Buyers of our linear stage add up to three optical limit switches and want to slide each one to any place along the travel. Please design what carries them.

It goes on the side of a steel bed 540 mm long. The bed has a flat recess, from 12.5 to 22.5 mm above its underside. In it are three M2.5 threads, 5 mm deep, at a height of 18.5 mm and at 70, 270 and 470 mm from the motor end. We use button-head screws there, 4.7 mm across and 1.4 high.

Each switch comes with an M2.5 screw and a hexagon nut, 5 mm across flats and 2 mm thick. The nut must not turn while the screw is tightened from outside. The only load is a light switch and an occasional tug on its cable. It may stand out up to 10 mm from the recess. We build 400 stages a year, one to each.

The same section is wanted along the whole length, so this is an extrusion in 6063, sawn to 540 mm, drilled and anodised black.

The section is a C, 6.5 mm deep and 7.4 high, with 1.1 mm walls. The inside is 5.2 mm high, so a 5 mm nut slides along but can't turn. The slot is 3.4 mm, which passes the M2.5 screw and leaves 0.9 mm of lip inside, above and below, to hold the nut. All corners are rounded by 0.4 mm, so little of that lip is flat, and its grip should be tried with a real nut. At 7.4 mm high it lies wholly within the flat recess, from 14.8 to 22.2 mm.

Three 2.9 mm holes in the back wall match the bed's threads. In front of each, a 5 mm hole is cut through the lips so that the 4.7 mm screw head and its key can pass. A switch's nut finds too little lip there to clamp. The heads lie inside the channel and leave the outside flush.

The part in build123d (millimetres):

```python
"""Sensor rail.

x runs outward from the floor of the bed's recess, y along the bed from its motor end, z up from the line of the threads, 18.5 mm above the bed's underside.
"""

from build123d import *

CLEARANCE = {2.5: 2.9, 3: 3.4, 4: 4.5, 5: 5.5, 6: 6.6}
RAIL_L = 540
STRIP_W = 6.5
STRIP_H = 7.4
STRIP_WALL = 1.1
STRIP_SLOT = 3.4
STRIP_R = 0.4
STRIP_SCREW = 2.5
STRIP_PITCH = 200
STRIP_SCREWS = 3
STRIP_HEAD_ROOM = 5


def along_rail(pitch, count):
    return [RAIL_L / 2 + pitch * (k - (count - 1) / 2) for k in range(count)]


STRIP_YS = along_rail(STRIP_PITCH, STRIP_SCREWS)
ON_BASE = (Align.CENTER, Align.CENTER, Align.MIN)
FROM_LEFT = (Align.MIN, Align.CENTER)


def front(y):
    """A face that looks toward the motor; its coordinates are x and z."""
    return Plane.XZ.offset(-y)


def sensor_rail_section():
    with BuildSketch() as section:
        Rectangle(STRIP_W, STRIP_H, align=FROM_LEFT)
        with Locations((STRIP_WALL, 0)):
            Rectangle(STRIP_W - 2 * STRIP_WALL, STRIP_H - 2 * STRIP_WALL, align=FROM_LEFT, mode=Mode.SUBTRACT)
            Rectangle(STRIP_W, STRIP_SLOT, align=FROM_LEFT, mode=Mode.SUBTRACT)
        fillet(section.vertices(), STRIP_R)
    return section.sketch


section = front(0) * sensor_rail_section()
with BuildPart() as strip:
    extrude(section, amount=RAIL_L, dir=(0, 1, 0))
    with Locations(*[Location((STRIP_WALL, y, 0), (0, 90, 0)) for y in STRIP_YS]):
        Hole(CLEARANCE[STRIP_SCREW] / 2)
        Cylinder(STRIP_HEAD_ROOM / 2, STRIP_W, align=ON_BASE, mode=Mode.SUBTRACT)

result = strip.part
```
